- Turns a string roller when a worm drives it: 20 degrees for each turn of the worm.
- Datum: roller's axis, outer face of the plate that it turns above.
- Worm: steel, one start, right-handed, 7 mm pitch diameter, 1.89 mm lead, 20 degree pressure angle. Its axis is 8.9 mm away and 4.5 mm above the plate.
- Roller's end: 4.95 mm across, with two flats 3.9 mm apart that start at a step 0.1 mm above the plate and end at 6.2 mm.
- An M2.5 screw with a 6 mm washer clamps the wheel onto that step.
- The worm's two posts stand 4.25 mm either side of the line between the axes, from 4.9 mm out.
- Torque: 0.31 N m, held for years.
- Twelve per instrument, 4,800 a year.

Twenty degrees a turn from a one-start worm means 18 teeth, here of module 0.6. The teeth are cut at 4.9 degrees to match the thread.

Free-machining brass runs well against steel and suits the route: turned from bar, broached, then hobbed. The teeth are 4 mm wide, centred on the worm. They carry 310 N mm / 5.42 mm = 57 N. One tooth alone would see about 57 / (4 x 0.6 x 0.31) = 77 N/mm² in bending.

The 8 mm hub is smaller than the 9.3 mm root circle, so the hob runs out freely. It reaches down to the roller's step and holds the teeth at the worm's height.

The bore is 5 mm with flats 4 mm apart, a 0.1 mm slip fit on the roller's. The upper face stands 0.3 mm above the roller's end, so the screw pulls the wheel tight.

The model, in CadQuery:

```python
"""Wheel. Helical, to suit the worm; Z = 0 is the middle of the teeth."""

from math import acos, atan2, cos, degrees, radians, sin, tan
import cadquery as cq

MODULE, TEETH, PRESSURE, BACKLASH, WORM_PITCH_D = 0.6, 18, 20, 0.06, 7
PLATE_T = 1.5
WORM_H = 6
END_PLAY = 0.1
WHEEL_W, HUB_D, WHEEL_BORE, FLATS = 4, 8, 5, 4
LEAD_ANGLE = degrees(atan2(MODULE, WORM_PITCH_D))
WHEEL_PITCH_R = TEETH * MODULE / cos(radians(LEAD_ANGLE)) / 2
HUB_Z = PLATE_T + END_PLAY


def key(height):
    flats = cq.Workplane("XY").box(2 * WHEEL_BORE, FLATS, height)
    return cq.Workplane("XY").cylinder(height, WHEEL_BORE / 2).intersect(flats)


pitch = WHEEL_PITCH_R
base, root, tip = pitch * cos(radians(PRESSURE)), pitch - 1.25 * MODULE, pitch + MODULE
involute = lambda r: degrees(tan(acos(base / r)) - acos(base / r))
half = lambda r: 90 / TEETH - degrees(BACKLASH / 2 / pitch) + involute(pitch) - involute(max(r, base))
at = lambda r, angle: (r * cos(radians(angle)), r * sin(radians(angle)))
twist = degrees(WHEEL_W * tan(radians(LEAD_ANGLE)) / pitch)

teeth = cq.Workplane("XY", origin=(0, 0, -WHEEL_W / 2)).moveTo(*at(root, -twist / 2 - half(root)))
for middle in [360 * n / TEETH - twist / 2 for n in range(TEETH)]:
    teeth = (
        teeth.threePointArc(at(pitch, middle - half(pitch)), at(tip, middle - half(tip)))
        .lineTo(*at(tip, middle + half(tip)))
        .threePointArc(at(pitch, middle + half(pitch)), at(root, middle + half(root)))
        .lineTo(*at(root, middle + 360 / TEETH - half(root)))
    )
wheel = teeth.close().twistExtrude(WHEEL_W, twist)

hub = cq.Workplane("XY").circle(HUB_D / 2).extrude(-(WORM_H - HUB_Z))
wheel = wheel.union(hub).cut(key(2 * WORM_H))

result = wheel
```
